Under a spin coater's bowl, one plate joins the drives and shuts the well in which the motor hangs, pressing on a 182 mm foam ring centred at (22, -8) mm from the spindle's axis (x right, y back). It centres the spindle housing's 50 mm pilot, with four M5 screws on a 70 mm circle, hangs on four M6 posts on a 176 mm square, lets three 6 mm lift pins through at 56.25 mm radius, and carries the dispensing arm's pivot at (-107.7, 137.9), whose 32 mm bearing stands on it, with a NEMA 17 stepper 68.8 mm to the right that needs 3 mm of belt take-up. The arm must aim within 0.5 mm from 15 to 35 °C, its 8 mm stop pin takes 800 N (a hand's 100 N on the arm's end, 175 mm out, against a lever of 21.8 mm), a 32 mm drain pipe passes at (-118, 0), and 30 plates are needed a year. Three M4 screws and two 4 mm dowels, 20.5 mm from the pivot, hold its housing. The arm, with the resist tubes in its hollow shaft, swings from home, 53° clockwise of the spindle as seen from above, to 60° on the other side. Under the plate its shaft carries a flag, whose 12 mm finger passes an M8 x 1 home sensor in the plate, 34 mm from the pivot; the finger and a lug on the flag's other side stop against the pin. The lift's slide hangs from the plate on two M4 screws at (79, ±8), and an M4 screw at (70, -55) earths the plate.

The distance from spindle to arm pivot, 175 mm, sets the arm's aim. Over 20 °C a PP plate would stretch it by 175 x 0.00015 x 20 = 0.5 mm, the whole allowance; aluminium gives 0.08 mm. The plate is therefore 6061-T6, 10 mm thick and anodised, with all its holes milled in one set-up so that their distances hold.

The main field is 215 x 200 mm. It reaches 115 mm to the right and 100 mm forward, just past the foam ring at 113 and 99 mm. Its left edge, at -100 mm, passes the drain pipe by 2 mm. A lobe at the left rear carries the arm's drive.

Under the pivot a 27 mm hole leaves a shoulder for the bearing's outer ring. The stepper's holes are slots, 3 mm longer than wide, to tension the belt. The lift pins get 10 mm holes, which leave room for wipers. The stop pin is pressed into a 7.97 mm hole. Anodising insulates, so the earth screw gets a toothed washer that bites through it.

The part in CadQuery (millimetres):

```python
"""Motor plate."""

import cadquery as cq
from math import asin, cos, degrees, radians, sin

CLEAR = {3: 3.4, 4: 4.5, 5: 5.5, 6: 6.6, 12: 13, 3.5: 4, 4.2: 4.6, 4.8: 5.5}  # clearance holes by screw size


def polar(r, angle, centre=(0, 0)):
    return (centre[0] + r * cos(radians(angle)), centre[1] + r * sin(radians(angle)))


def circle_of(r, n, start=0, centre=(0, 0)):
    return [polar(r, start + 360 * k / n, centre) for k in range(n)]


def corners_of(w, h, centre=(0, 0)):
    return [(centre[0] + i * w / 2, centre[1] + j * h / 2) for i in (-1, 1) for j in (-1, 1)]


WAFER_D, WAFER_PLAY = (200, 150, 100), 0.5  # SEMI M1
MOTOR_PLATE = 200
MOTOR_PLATE_L = 215
MOTOR_PLATE_T = 10
POSTS = corners_of(176, 176)
MOTOR_EARTH = (70, -55)
OUTER_RING_R = 13.5  # a shoulder that bears on the outer ring alone
PILOT_R = 25
WALL_SCREW_R = 20.5
MOTOR_SCREWS = circle_of(35, 4, 45)  # 60 mm servo flange: pilot 50, four holes on 70
PIN_CAP_D = 12
LIFT_R = (WAFER_D[2] + WAFER_PLAY + PIN_CAP_D) / 2
LIFT_PINS = circle_of(LIFT_R, 3, 90)
WIPER_D = 10
SLIDE_X = 72
SLIDE_SCREWS = [(SLIDE_X + 7, s * 8) for s in (-1, 1)]
ARM_REACH, ARM_BEARING = 175, 128  # the arm pivot's distance and bearing from the spindle
ARM_AT, ARM_TURN = polar(ARM_REACH, ARM_BEARING), ARM_BEARING - 180
ARM_RANGE = (-53, 60)
ARM_HOUSING_SCREWS = circle_of(WALL_SCREW_R, 3, 60)
DOWEL_HOLE = 3.98
ARM_DOWELS = [polar(WALL_SCREW_R, angle) for angle in (140, 340)]
BELT_CENTRES = 68.8
STEPPER_AT = (ARM_AT[0] + BELT_CENTRES, ARM_AT[1])
STEPPER_SCREWS = corners_of(31, 31)
BELT_TAKE_UP = 3
STEPPER_SLOT = (23 + BELT_TAKE_UP, 23)
FINGER_W, STOP_PIN_R, OVERRUN = 12, 24, 2  # finger and lug meet one pin just past each end of the range, so that the tubes can't be wound up
HOME_R, HOME_LEAD, HOME_LOBE = 34, 2, 25  # the finger's edge reaches the sensor so many degrees before home, so each parking finds the arm's zero anew
HOME_AT = polar(HOME_R, ARM_TURN + ARM_RANGE[0] + HOME_LEAD - degrees(asin(FINGER_W / 2 / HOME_R)), ARM_AT)
STOP_PIN_D, STOP_PIN_HOLE = 8, 7.97  # pin and flag bear a hand's 100 N on the arm's end
STOP_LEAD = OVERRUN + degrees(asin((FINGER_W + STOP_PIN_D) / 2 / STOP_PIN_R))
STOP_PIN_AT = polar(STOP_PIN_R, ARM_TURN + ARM_RANGE[1] + STOP_LEAD, ARM_AT)


def about(centre, points):
    return [(centre[0] + x, centre[1] + y) for x, y in points]


left, right = -MOTOR_PLATE / 2, MOTOR_PLATE_L - MOTOR_PLATE / 2
front, back = -MOTOR_PLATE / 2, MOTOR_PLATE / 2
# the lobe under the arm's drive and sensor
lobe_left, lobe_right = ARM_AT[0] - PILOT_R, STEPPER_AT[0] + PILOT_R
lobe_front, lobe_back = ARM_AT[1] - PILOT_R - HOME_LOBE, ARM_AT[1] + PILOT_R

plate = (
    cq.Workplane("XY")
    .polyline([
        (left, front),
        (right, front),
        (right, back),
        (lobe_right, back),
        (lobe_right, lobe_back),
        (lobe_left, lobe_back),
        (lobe_left, lobe_front),
        (left, lobe_front),
    ])
    .close()
    .extrude(MOTOR_PLATE_T)
)
plate = plate.edges("|Z and (not <X)").fillet(7)
plate = plate.edges("|Z and <X").fillet(PILOT_R - 1)

result = (
    plate.faces(">Z").workplane(origin=(0, 0, 0))
    .pushPoints([(0, 0)]).hole(2 * PILOT_R)
    .pushPoints(MOTOR_SCREWS).hole(CLEAR[5])
    .pushPoints(POSTS).hole(CLEAR[6])
    .pushPoints([ARM_AT]).hole(2 * OUTER_RING_R)
    .pushPoints(about(ARM_AT, ARM_HOUSING_SCREWS)).hole(CLEAR[4])
    .pushPoints(about(ARM_AT, ARM_DOWELS)).hole(DOWEL_HOLE)
    .pushPoints([STOP_PIN_AT]).hole(STOP_PIN_HOLE)
    .pushPoints([STEPPER_AT]).slot2D(*STEPPER_SLOT).cutBlind(-MOTOR_PLATE_T)  # the stepper slides to tension the belt
    .pushPoints(about(STEPPER_AT, STEPPER_SCREWS)).slot2D(CLEAR[3] + BELT_TAKE_UP, CLEAR[3]).cutBlind(-MOTOR_PLATE_T)
    .pushPoints([HOME_AT]).hole(8)  # M8 x 1
    .pushPoints([MOTOR_EARTH]).hole(4)  # M4
    .pushPoints(LIFT_PINS).hole(WIPER_D)
    .pushPoints(SLIDE_SCREWS).hole(CLEAR[4])
)
```
